- Holds one servo in a drone's wing, its fin or on its engine plate; the servo must come out from outside.
- Datum: servo output axis, at the middle of the servo's thickness.
- Servo case: x −9 to 27, y 4.5 to 36.5, 15 mm thick. Lugs: x −15 to 33, y 9 to 11.5. A 22 mm arm swings out of the open face, at y below 4.
- Its plug, 7 × 4.5 mm, stands out to y 39.5 at x 21, with a 2.5 mm lead.
- Neighbours: in wing and fin, a spar's face at x 36, and an opening in the skin that the box fills, x −18.2 to 36.2 and y −10.2 to 42.2, with 4.2 mm corners; at the engine, a flat seat of 58 × 56 mm on a 5 mm plate, with four 3.2 mm holes at x −13.5 and 31.5, y −5.5 and 37.5.
- In the fin, the far skin lies at least 11 mm below the datum. In the wing, a stringer crosses about 10 mm below it.
- Load: 2.4 N m at the arm, or 109 N along x, reversing.
- Rain, vibration, −20 to 45 °C.
- 180 a year.

A reversing 109 N would soon work a loose servo free, yet it must lift out in the field. I therefore use a pocket with a screwed cover, sintered in PA12 because it has slots, ribs and thin walls in every direction.

The pocket leaves 0.2 mm round the case. Four small ribs take up that play at the sides, two slots hold the lugs, and the cover clamps the servo from above. Sintering strays by 0.2 to 0.3 mm, so ribs that overlapped the case by only 0.02 mm a side could leave it loose. With their axes at x −9.38 and 27.38 they overlap it by 0.22 mm a side, or 0.44 mm across, and are crushed as the servo is pushed in. The pocket is 15 mm deep, just as thick as the servo, so the cover could land on the rim and not clamp it. At assembly, tape is therefore laid on the servo until it stands 0.1 to 0.2 mm above the rim, so that the cover presses on it first. A replacement servo is packed in the same way. A 1.3 mm floor keeps the box within 8.8 mm below the axis, clear of the wing's stringer and the fin's far skin. The outer wall ends at x 36, flat against the spar for bonding.

Behind the plug a wall stands 0.4 mm away, so vibration cannot push the plug out; a 4 mm slot passes the lead. Two pockets beside the case save weight.

Each corner has a 1.7 mm pilot hole from above for the cover and a 2.3 mm one from below, by which the same box screws to the engine plate.

The model, in CadQuery:

```python
"""Servo box a."""

import cadquery as cq


def block(x0, x1, y0, y1, z0, z1):
    return cq.Workplane("XY", origin=(x0, y0, z0)).box(x1 - x0, y1 - y0, z1 - z0, centered=False)


def rods(points, d, z0, z1):
    """Upright cylinders at the points."""
    return cq.Workplane("XY", origin=(0, 0, z0)).pushPoints(points).circle(d / 2).extrude(z1 - z0)


SIGNAL_AT = (21, 39.5)
BOX_X, BOX_Y, BOX_Z = (-18, 36), (-10, 42), (-8.8, 7.5)  # the servo box, about the servo's output
COVER_SCREWS = [(x, y) for x in (-13.5, 31.5) for y in (-5.5, 37.5)]


def make_servo_box_a():
    """The servo is pushed in between four crush ribs, with its lugs in two slots, and the cover clamps it through packing tape. The wall behind its plug keeps that in, and is slotted for the lead."""
    x, back = SIGNAL_AT
    pockets = (
        block(-9.2, 27.2, 4.3, 36.7, -7.5, 9)
        .union(block(-15.3, 33.3, 8.8, 11.7, -7.5, 9))
        .union(block(-10.5, 20, -7, 4.3, -7.5, 9))
        .union(block(-16.5, -10.7, 14, 33, -7.5, 9))
        .union(block(28.7, 34.5, 14, 33, -7.5, 9))
        .union(block(x - 4, x + 4, 36, back + 0.4, -3.5, 9))
        .union(block(x - 2, x + 2, 36, 43, -3.5, 9))
    )
    ribs = [(rib_x, rib_y) for rib_x in (-9.38, 27.38) for rib_y in (16, 31)]
    return (
        block(*BOX_X, *BOX_Y, *BOX_Z)
        .edges("|Z")
        .fillet(4)
        .cut(pockets)
        .cut(rods(COVER_SCREWS, 1.7, BOX_Z[1] - 8, BOX_Z[1] + 1))
        .cut(rods(COVER_SCREWS, 2.3, BOX_Z[0], BOX_Z[0] + 9))  # to screw it to the engine plate
        .union(rods(ribs, 1.2, -7.5, 6))  # drawn before they are crushed: 0.22 mm into the case on each side
    )


result = make_servo_box_a()
```
